Please design the closure for the gear end of the rear roll in a mixing mill. It must hold the gear on the neck, seal the roll's water bore and carry a rotary union.

The gear's outer face is the datum. The gear has a 130 mm bore with keyways out to 145, and puller threads on a 210 circle. The neck ends 2 mm below the face. It has four M12 threads, 26 deep, on a 95 circle, and a water bore of 56. The union screws in with a G1 thread 18 long, on the axis. A fixed guard stands 23 mm out, with a 140 mm hole round the union that should be covered from behind.

Water is at 4 bar. Seen from the union, the roll turns clockwise at up to 24 rpm, and the drag of the union's seals must never unscrew it. Fitters will have right-hand unions at hand as well. 60 a year.

Clockwise rotation decides the thread. The seals hold the union back, which would loosen a right-hand thread, so the port is G1 left-hand. A groove round the rim, 3 wide and 1 deep, marks it for the fitter, but only while the guard is off: the guard's 140 mm hole hides the 170 mm rim from whoever changes a union later. So the letters LH, 8 mm high, are also stamped 0.5 deep into the outer face between two screws, 50 mm from the axis. They reach 54 mm out, and the hole 70, so they show with the guard on.

The plate is turned from 304, as it stands in water. The disc is 170 mm in diameter and 20 thick. It bears on the gear outside the keyways, keeps the keys in and leaves the puller threads free. It also laps the guard's hole by 15 mm all round, with 3 mm of air. Since the neck ends 2 mm short, the four sunk M12 screws clamp the gear and not the neck.

A 55.9 mm spigot, 22 long, enters the water bore. Its O-ring, 50 x 3.5, sits on a floor of 50.4 mm and is squeezed to 2.8, or by 20%. The water pushes with 0.4 x 2463 = 985 N, little for four M12. The port is threaded 22 deep, running 2 mm into the spigot.

The model, in build123d:

```python
"""Rear end plate."""

import math
from functools import cache
from build123d import *

ROLL_BORE = 56
END_PLATE_D, END_PLATE_T, END_PLATE_CIRCLE, END_SPIGOT = 170, 20, 95, 22
LEFT_HAND_MARK = (6, 9)
LH_DEPTH = 0.5
LH_STROKES = [((-6, -4.8), (46, 54)), ((-6, -1), (46, 47.2)),  # L, in x and y on the outer face
              ((1, 2.2), (46, 54)), ((4.8, 6), (46, 54)), ((1, 6), (49.4, 50.6))]  # H
ORING_FLOOR, ORING_GROOVE = 50.4, (-15.4, -10.6)  # for an O-ring 50 x 3.5
G1, G12, G14, G18 = (33.25, 2.309), (20.96, 1.814), (13.16, 1.337), (9.73, 0.907)  # pipe threads: diameter, pitch
G1_DEPTH = 22
ROD_SIZE = (16, 1.5)
CORE = {4: 3.3, 5: 4.2, 6: 5, 8: 6.8, 10: 8.5, 12: 10.2, 16: 14, 20: 17.5, ROD_SIZE: 14.5, G18: 8.8, G14: 11.8, G12: 19, G1: 30.9}  # tap drills
CLEAR = {4: 4.5, 5: 5.5, 6: 6.6, 8: 9, 10: 11, 12: 13.5, 16: 17.5, 20: 22}
COUNTERBORE = {4: 8, 5: 10, 6: 11, 8: 14, 10: 18, 12: 20, 16: 26}
ADD, CUT = Mode.ADD, Mode.SUBTRACT
UP = (Align.CENTER, Align.CENTER, Align.MIN)
TO = {"+x": Rot(0, 90, 0), "-x": Rot(0, -90, 0), "+y": Rot(-90, 0, 0), "-y": Rot(90, 0, 0), "+z": Rot(0, 0, 0), "-z": Rot(180, 0, 0)}
ORIGIN = [(0, 0, 0)]


def on(point, way="+z", spin=0):
    """A place at point, with its z along way."""
    return Pos(*point) * TO[way] * Rot(0, 0, spin)


def span(size):
    """From and to: a pair as it is, a number about zero."""
    return sorted(size) if isinstance(size, (tuple, list)) else (-size / 2, size / 2)


def circle(d, count, start=0):
    """Points on a bolt circle."""
    turns = [math.radians(start + 360 * k / count) for k in range(count)]
    return [(d / 2 * math.cos(t), d / 2 * math.sin(t)) for t in turns]


def at_z(z, points):
    return [(x, y, z) for x, y in points]


def oblong(u, v, r=0):
    """The corners of a rectangle, with their radius."""
    (u0, u1), (v0, v1) = span(u), span(v)
    return [(u0, v0, r), (u1, v0, r), (u1, v1, r), (u0, v1, r)]


def outline(plane, corners):
    """A sketch through corners (u, v) or (u, v, radius)."""
    with BuildSketch(plane) as sketch:
        Polygon(*[c[:2] for c in corners], align=None)
        for u, v, r in (c for c in corners if len(c) == 3 and c[2]):
            fillet(sketch.vertices().sort_by_distance((u, v, 0))[0], r)
    return sketch.sketch


def turned(profile, mode=ADD):
    """A profile of (diameter, z) or (diameter, z, radius), revolved about z."""
    revolve(outline(Plane.XZ, [(p[0] / 2, *p[1:]) for p in profile]), Axis.Z, mode=mode)


def ring(bore, d, length, mode=ADD):
    turned(oblong((bore, d), length), mode)


def boss(d, length, way="+z", points=ORIGIN, mode=ADD):
    with Locations(*[on(p, way) for p in points]):
        Cylinder(d / 2, length, align=UP, mode=mode)


def drill(d, depth, way="+z", points=ORIGIN):
    boss(d, depth, way, points, CUT)


def counterbore(m, depth, way, points):
    """Clearance holes for cap screws whose heads lie 1 under the face."""
    drill(CLEAR[m], depth, way, points)
    drill(COUNTERBORE[m], m + 1, way, points)


@cache
def make_roll_end_plate():
    """Holds the gear on, seals the roll's bore and takes the union in a G1 port."""
    spigot = ROLL_BORE - 0.1
    with BuildPart() as plate:
        turned([(CORE[G1], -END_SPIGOT), (spigot - 3, -END_SPIGOT), (spigot, 3 - END_SPIGOT), (spigot, 0), (END_PLATE_D, 0), (END_PLATE_D, END_PLATE_T - 2),
                (END_PLATE_D - 4, END_PLATE_T), (G1[0], END_PLATE_T), (G1[0], END_PLATE_T - G1_DEPTH), (CORE[G1], END_PLATE_T - G1_DEPTH)])
        ring(ORING_FLOOR, ROLL_BORE, ORING_GROOVE, CUT)
        counterbore(12, END_PLATE_T, "-z", at_z(END_PLATE_T, circle(END_PLATE_CIRCLE, 4, 45)))
    return plate.part


@cache
def make_rear_end_plate():
    """Its port is G1 left-hand, which a groove in the rim marks, and letters that show through the guard's hole."""
    with BuildPart() as plate:
        add(make_roll_end_plate())
        ring(END_PLATE_D - 2, END_PLATE_D, LEFT_HAND_MARK, CUT)
        for stroke in LH_STROKES:  # stamped
            extrude(outline(Plane.XY.offset(END_PLATE_T - LH_DEPTH), oblong(*stroke)), LH_DEPTH, dir=(0, 0, 1), mode=CUT)
    return plate.part


result = make_rear_end_plate()
```
